A servo turns each joint of a camera head through a brass pinion with 18 teeth of module 0.7, 8 mm wide, whose axis is 37.8 mm from the joint's. The wanted reduction is 5 to 1, and the joint sees up to 5.6 N m. This gear sits on a 12 mm shaft with a 4 mm wide key that stands 1.6 mm out and is 8 mm long. The pinion's lower face is level with the gear's. From the gear's lower face, the bearing lies 3 mm below; only its inner ring, 14.9 mm across, may be approached. On the upper face a coupling is held by four M3 screws on a 20 mm circle. The gear runs open, outdoors, and should be light. Two a year are needed.

The reduction and the centre distance fix 90 teeth of module 0.7, 63 mm at the pitch circle. At 5.6 N m the tooth force is 178 N. Over a face of 6.4 mm that bends the teeth to about 90 MPa, well within 6061-T6, and aluminium stays light and doesn't rust. The face is narrower than the pinion's, so the gear may sit up to 1.6 mm higher and lose no contact. The teeth are cut 0.06 mm thin for free running.

A boss 14.5 mm across stands 2.85 mm below the gear. It faces only the inner ring and leaves 0.15 mm of play.

The keyway lies at 45°, midway between two of the four tapped M3 holes, where it leaves the most metal. Eight 11 mm holes on a 44 mm circle take out 13 g and still leave a 3 mm rim under the teeth. The blank is turned and reamed in one chucking, then held on an arbor in that bore while the teeth are cut, so the teeth run true to the bore.

The part in CadQuery (millimetres):

```python
"""Head gear."""

from math import acos, cos, pi, radians, sin, tan
import cadquery as cq

AXLE_D = 12
KEY = 4
MODULE = 0.7
GEAR_Z = 90
BACKLASH = 0.06
GEAR_LIFT = 7
GEAR_W = 6.4
GEAR_PCD = 20
GEAR_BOSS = 14.5
LIGHTEN_PCD, LIGHTEN_D, LIGHTEN_N = 44, 11, 8
SHAFT_D = 12
GEAR_KEY_TURN = 45
CARTRIDGE_UP = 4
END_PLAY = 0.15

KEYWAY_TO = AXLE_D / 2 + 1.8


def gear_outline(teeth):
    """Involute teeth of 20 degrees, one centred on +x."""
    pitch_r, involute = MODULE * teeth / 2, lambda a: tan(a) - a
    base, tip, root = pitch_r * cos(radians(20)), pitch_r + MODULE, pitch_r - 1.25 * MODULE
    middle = (root + tip) / 2

    def point(r, k, side):
        half = (pi * MODULE / 2 - BACKLASH) / (2 * pitch_r) + involute(radians(20)) - involute(acos(base / r))
        a = 2 * pi * k / teeth + side * half
        return r * cos(a), r * sin(a)

    outline = cq.Workplane("XY").moveTo(*point(root, 0, -1))
    for k in range(teeth):
        outline = (
            outline.threePointArc(point(middle, k, -1), point(tip, k, -1))
            .lineTo(*point(tip, k, 1))
            .threePointArc(point(middle, k, 1), point(root, k, 1))
            .lineTo(*point(root, k + 1, -1))
        )
    return outline.close()


GEAR_BOSS_L = GEAR_LIFT - CARTRIDGE_UP - END_PLAY

boss = cq.Workplane("XY").circle(GEAR_BOSS / 2).extrude(-GEAR_BOSS_L)
keyway = (
    cq.Workplane("XY")
    .box(KEYWAY_TO, KEY, 2 * GEAR_W, centered=(False, True, True))
    .rotate((0, 0, 0), (0, 0, 1), GEAR_KEY_TURN)
)

result = (
    gear_outline(GEAR_Z)
    .extrude(GEAR_W)
    .union(boss)
    .faces(">Z").workplane(origin=(0, 0, 0))
    .hole(SHAFT_D)
    .cut(keyway)
    .faces(">Z").workplane(origin=(0, 0, 0))
    .polarArray(GEAR_PCD / 2, 0, 360, 4)
    .hole(3)
    .faces(">Z").workplane(origin=(0, 0, 0))
    .polarArray(LIGHTEN_PCD / 2, 0, 360, LIGHTEN_N)
    .hole(LIGHTEN_D)
)
```
